Two pipe stems carry the pouring head of a salon head bath, and each needs a fastener that clamps a steel plate to the stem's end and also lets 2 L/min of warm water through. From the stem's end face, the stem is 10.5 mm across, threaded M8 × 1 inside for 10 mm and drilled 11.6 mm deep; the plate is 2.66 mm thick with an 8.4 mm hole, and a baffle lies 7.8 mm below the plate. The clamp must reach about 1,900 N so that the head does not work loose when it is handled, and 4,000 are needed a year.

One passage can be both waterway and key. I broach a 4 mm hexagon right through an M8 × 1 screw. Its 13.9 mm² pass 33 cm³/s at 2.4 m/s.

A torque of 3 N·m gives about 3 / (0.2 × 0.008) = 1,900 N. The weakest section is the 6.7 mm relief under the head, where 21 mm² of steel remain and see about 90 MPa in tension.

The screw is 11 mm long under its head. Less the plate, 8.3 mm engage in the stem's 10 mm of thread, so it cannot bottom. The relief is 2 mm long and ends inside the plate. The head is 12 mm across and 3 mm high, which leaves 4.8 mm to the baffle for the water to spread. It is turned from 303, which resists the water and cuts more freely than 304.

CAD program (CadQuery, mm):

```python
"""Stem screw, drawn head up; in the product its head points down. Z = 0 is the head's underside, which bears on the plate 2.66 mm from the stem's end face."""

import math

import cadquery as cq

STEM_THREAD = 8
STEM_SCREW_L, STEM_SCREW_HEAD_D, STEM_SCREW_HEAD_H, STEM_SCREW_HEX = 11, 12, 3, 4  # 3 N m clamp the stem plate to the stem with 1900 N, steel on steel
STEM_SCREW_RELIEF_D, STEM_SCREW_RELIEF_W = 6.7, 2


r, head, relief = STEM_THREAD / 2, STEM_SCREW_HEAD_D / 2, STEM_SCREW_RELIEF_D / 2
screw = (
    cq.Workplane("XZ")
    .polyline([
        (0, STEM_SCREW_HEAD_H), (head, STEM_SCREW_HEAD_H), (head, 0), (relief, 0), (relief, -STEM_SCREW_RELIEF_W), (r, -STEM_SCREW_RELIEF_W),
        (r, 0.7 - STEM_SCREW_L), (r - 0.7, -STEM_SCREW_L), (0, -STEM_SCREW_L),
    ])
    .close()
    .revolve(360, (0, 0, 0), (0, 1, 0))
)
# the key's hexagon is the waterway too
waterway = cq.Workplane("XY").polygon(6, STEM_SCREW_HEX / math.cos(math.pi / 6)).extrude(STEM_SCREW_L, both=True)

result = screw.cut(waterway)
```
